Inside a weatherproof switch box, a small lever tells a pointer whether the drive springs are charged. It needs a fixed pivot on the rear wall. All depths are measured inward from the wall's outer face.

- Wall: 3 mm stainless 304, with a Ø8 hole at the pivot. It must stay watertight.
- Lever: 8 mm thick, bore 10 mm, outer face at depth 12 mm. It swings 47° in all and may float 0.5 mm at most along the pivot.
- The lever is fitted from inside and must come off for service.
- Force on the lever: about 15 N.
- From depth 24 mm inward a crank pin sweeps past, so nothing may reach that far.
- One per product, 600 a year.

At 15 N, strength decides nothing here; position and tightness do. I turn the stud from stainless 304 bar so that it can be welded to the wall.

A Ø8 spigot fills the wall's hole and is welded in, which seals it. Behind it a Ø14 collar, 9 mm long, seats on the wall's inner face. That keeps the stud square and sets the lever at depth 12 mm.

The journal is 9.9 mm, 0.1 mm under the lever's bore. A groove of Ø8 starts at depth 20.3 mm, so a push-on clip leaves the 8 mm lever 0.3 mm of float and comes off by hand tool. The stud ends 3.5 mm behind the groove's face, at 23.8 mm, just short of the crank pin's path.

The model, in OpenSCAD:

```openscad
// Flag stud. Welded into the rear wall, whose outer face is z = 0.

$fn = 96;

WALL_RUN = 0.1;  // comes off the journal that the lever turns on
END_PLAY = 0.3;
PIN_TIP = 3.5;
E_CLIP = [8, 16, 1];  // for a 10 mm shaft: groove, outside, thickness
BOX_W = 230;
BOX_T = 3;
WALL_Y = BOX_W / 2;
BUSH_SHANK = 8.5;
LINK_PIN_D = 10;
SPINDLE_D = 14;
RETURN_STUD_D = 8;
POINTER_FORK_T = 3;
FLAG_T = 8;
HUB_Y = WALL_Y - BUSH_SHANK - END_PLAY;  // from the box's middle to the outer face of the pointer's fork, which lies between wall and lever
FLAG_Y = HUB_Y - POINTER_FORK_T - 0.2;  // the flag lever's rear face

module round_bar(diameter, start, end) {
    translate([0, 0, start])
        cylinder(d = diameter, h = end - start);
}

module shaft(diameter, start, end, edge = 0.5) {
    radius = diameter / 2;
    rotate_extrude()
        polygon([
            [0, start], [radius - edge, start], [radius, start + edge],
            [radius, end - edge], [radius - edge, end], [0, end]
        ]);
}

// Turns a shaft down between two heights.
module neck(diameter, start, end) {
    rotate_extrude()
        translate([diameter / 2, start])
            square([40 - diameter / 2, end - start]);
}

module clip_groove(face) {
    neck(E_CLIP[0], face, face + E_CLIP[2] + 0.05);
}

FLAG_SHOULDER = WALL_Y - FLAG_Y;

clip = FLAG_SHOULDER + FLAG_T + END_PLAY;

difference() {
    union() {
        shaft(RETURN_STUD_D, 0, BOX_T + 1);
        round_bar(SPINDLE_D, BOX_T, FLAG_SHOULDER);
        shaft(LINK_PIN_D - WALL_RUN, FLAG_SHOULDER - 1, clip + PIN_TIP);
    }
    clip_groove(clip);
}
```
